A servo steers our truck's drive wheel through a large gear, and we need the small gear on the servo's shaft. Depths are measured down from the underside of the chassis plate.

The shaft is 16 mm in diameter, with a shoulder at 2 mm and its end at 39 mm. It has a 5 × 5 × 28 key and an M6 thread in the end. The large gear has 96 teeth of module 2, 20 degrees, and lies from 22 to 42 mm deep. The axes are 116 mm apart. Below the mesh, a lined bush of 25 mm bore is ready to support your part, from 46 to 66 mm.

Torque at the shaft is 22 N m, with peaks of 54 N m in both directions. The position must not wander. Quantity: 40 a year.

With module 2 and 116 mm between the axes, the pair has 116 teeth in all, which leaves 20 for this one. Peak torque puts 54 N m / 20 mm = 2.7 kN on the teeth. Over 19 mm of shared face that is roughly 220 MPa at the root, so I choose 42CrMo4.

One turned piece has three steps. A 28 mm hub reaches up to the shaft's shoulder. The 20 mm wide teeth are hobbed. Below them a ground journal, 24.96 mm in diameter, runs in the bush. Held above by the shaft and below by the journal, the teeth can't bend away from the large gear.

The 16 mm bore goes right through, so the keyway can be broached from end to end. A screw and washer at the journal's end pull the pinion up against the shoulder.

CAD program (CadQuery, mm):

```python
"""Pinion. Borne on both sides of its teeth: above by the servo's shaft, below by its own journal.
z counts upward from the floor; the underside of the chassis plate is at z = 266."""

import math
import cadquery as cq

PLAY = 0.04  # running fits, taken off the shaft
LEAD_IN = 0.5
WING_Z = 200
MODULE = 2
PINION_TEETH = 20
BACKLASH = 0.12
PINION_HUB_D, PINION_Z, PINION_BORE, KEY = 28, (225, 245, 264), 16, (5, 28)  # key DIN 6885 A 5 x 5
PINION_BUSH = (25, 28, 20)


def gear_outline(teeth):
    """Involute teeth of 20 degrees, the first on +x."""
    pitch, pressure = MODULE * teeth / 2, math.radians(20)
    base, tip, root = pitch * math.cos(pressure), pitch + MODULE, pitch - 1.25 * MODULE

    def involute(r):
        a = math.acos(min(base / r, 1))
        return math.tan(a) - a

    def half(r):
        return (math.pi * MODULE / 2 - BACKLASH) / (2 * pitch) + involute(pitch) - involute(r)

    def spot(r, side, k):
        angle = math.tau * k / teeth + side * half(r)
        return r * math.cos(angle), r * math.sin(angle)

    low = max(base, root)
    middle = (2 * low + 3 * pitch) / 5 + 0.4
    gear = cq.Workplane("XY").moveTo(*spot(root, -1, 0))
    for k in range(teeth):
        if k > 0:
            gear = gear.lineTo(*spot(root, -1, k))
        if low > root:
            gear = gear.lineTo(*spot(low, -1, k))
        gear = (
            gear.threePointArc(spot(middle, -1, k), spot(tip, -1, k))
            .threePointArc(spot(tip, 0, k), spot(tip, 1, k))
            .threePointArc(spot(middle, 1, k), spot(low, 1, k))
        )
        if low > root:
            gear = gear.lineTo(*spot(root, 1, k))
    return gear.close()


KEYWAY_TO = PINION_BORE / 2 + 2.3

teeth_z, hub_z, top_z = PINION_Z
journal_r = (PINION_BUSH[0] - PLAY) / 2
turned_r = MODULE * (PINION_TEETH + 2) / 2 + 0.01
hub_r, bore_r = PINION_HUB_D / 2, PINION_BORE / 2

teeth = gear_outline(PINION_TEETH).extrude(hub_z - teeth_z).translate((0, 0, teeth_z))
journal = cq.Workplane("XY", origin=(0, 0, WING_Z)).circle(journal_r).extrude(teeth_z - WING_Z)
hub = cq.Workplane("XY", origin=(0, 0, hub_z)).circle(hub_r).extrude(top_z - hub_z)

# half the section of the turned blank, with its bore and chamfers
blank = (
    cq.Workplane("XZ")
    .polyline([
        (journal_r - LEAD_IN, WING_Z),
        (journal_r, WING_Z + LEAD_IN),
        (journal_r, teeth_z),
        (turned_r - LEAD_IN, teeth_z),
        (turned_r, teeth_z + LEAD_IN),
        (turned_r, hub_z - LEAD_IN),
        (turned_r - LEAD_IN, hub_z),
        (hub_r, hub_z),
        (hub_r, top_z - LEAD_IN),
        (hub_r - LEAD_IN, top_z),
        (bore_r + LEAD_IN, top_z),
        (bore_r, top_z - LEAD_IN),
        (bore_r, WING_Z + LEAD_IN),
        (bore_r + LEAD_IN, WING_Z),
    ])
    .close()
    .revolve(360, (0, 0, 0), (0, 1, 0))
)

keyway = cq.Workplane("XY", origin=(0, 0, WING_Z)).box(
    KEYWAY_TO, KEY[0], top_z - WING_Z, centered=(False, True, False)
)

result = teeth.union(journal).union(hub).intersect(blank).cut(keyway)
```
